- Edge strip that covers the end of a wardrobe's plywood floor, at about knee height, where people brush past.
- Datum: the legs' front face; distances run back from there.
- The floor is 25 thick. Its end has a tongue at mid-thickness, 8 thick and 8 long, that runs back to 474.
- A front strip, also 25 thick, runs across the wardrobe. Its rear edge is at 25 and its end stands 20 beyond the floor's end. It will be given the same edge profile as this piece.
- The rear legs end at 480, and the strip should finish level with them.
- No load but knocks and dusting. It is seen from above and from the side, on an oak wardrobe.
- 1600 a year, for left and right ends alike.

Knocks and an oak setting call for solid oak, since a veneered edge would chip. The strip is 455 long, 20 wide and 25 thick, so it lines up with the front strip's end and with both faces of the floor.

The upper outer edge is rounded to 12. That takes the corner off where people brush past, and still leaves 8 of flat on top and 13 of upright face below. It is a single pass with a stock cutter.

The groove is 8.2 wide and 8.5 deep, which gives the tongue room for glue. It runs out at both ends, so it needs no stopped cuts, and 8 mm of oak remains between it and the rounding.

The front end is square and butts against the front strip. A mitre would need closer fitting. With both ends square and the groove open at each, the same piece turns round to serve either end.

The part in OpenSCAD (millimetres):

```openscad
// Waist moulding, drawn for the left end as seen from the front.
//
// The origin is the middle of the strip, 252.5 behind the legs' front face; X runs toward the floor, Y back and Z up.

$fn = 96;

DEPTH = 480;
SLAB = 25;  // thickness of the floor, this strip and the front strip
OVERHANG = 20;
NOSE = 12;
FRONT_MOULDING_W = 45;
SLAB_FRONT = FRONT_MOULDING_W - OVERHANG;
FIT = 0.2;
GLUE_ROOM = 0.5;
SLAB_TONGUE_T = 8;
SLAB_TONGUE_LENGTH = 8;
eps = 0.01;

// Runs out at both ends of a piece of that length.
module groove(width, depth, length, at) {
    run = length + 3 * width;
    translate(at)
        translate([-depth, -run / 2, -width / 2])
            cube([depth + eps, run, width]);
}

// Section of the strip, with its upper outer edge rounded.
module profile() {
    x = OVERHANG / 2;
    z = SLAB / 2;
    polygon(concat(
        [[-x, -z], [x, -z], [x, z]],
        [for (a = [90 : 360 / $fn : 180])
            [-x + NOSE + NOSE * cos(a), z - NOSE + NOSE * sin(a)]]
    ));
}

rear = DEPTH;

difference() {
    rotate([90, 0, 0])
        linear_extrude(height = rear - SLAB_FRONT, center = true)
            profile();
    groove(SLAB_TONGUE_T + FIT, SLAB_TONGUE_LENGTH + GLUE_ROOM, rear - SLAB_FRONT, [OVERHANG / 2, 0, 0]);
}
```
